Inside a buoy's lamp, a live 16 mm antenna stud hangs through a grounded steel flange, and springs under the flange pull it down with 3.7 kN. This part separates the flange's flat underside, which has a 26 mm bore, from the springs' steel pressure ring, 50 mm across with a 17 mm bore. It sits within the 56 mm bore of a lens. The stud carries 27 MHz, so stray capacitance to the flange should stay under 10 pF here. The space is dry, and 100 are needed a year.

A flat ring is enough, cut from 6 mm acetal sheet without any tool of its own.

The thickness follows from the capacitance. Ring and flange face each other over about 1430 mm², which across 6 mm of acetal makes some 8 pF; 3 mm would double that. The same area carries the springs at 3700/1430 = 2.6 MPa on average, low enough for a plastic that creeps.

The outside is 52 mm, so the washer stands 1 mm proud of the live ring all round and still clears the lens by 2 mm. The 16.4 mm bore slides over the stud and keeps the washer centred.

The model, in CadQuery:

```python
"""Insulating washer."""

import cadquery as cq

WIDE_PLAY = 0.4  # on the diameter, between the bore and the stud
FEED_D = 16
BUSH_D = 52
BUSH_T = 6

result = (
    cq.Workplane("XY")
    .circle(BUSH_D / 2)
    .circle((FEED_D + WIDE_PLAY) / 2)
    .extrude(BUSH_T)
)
```
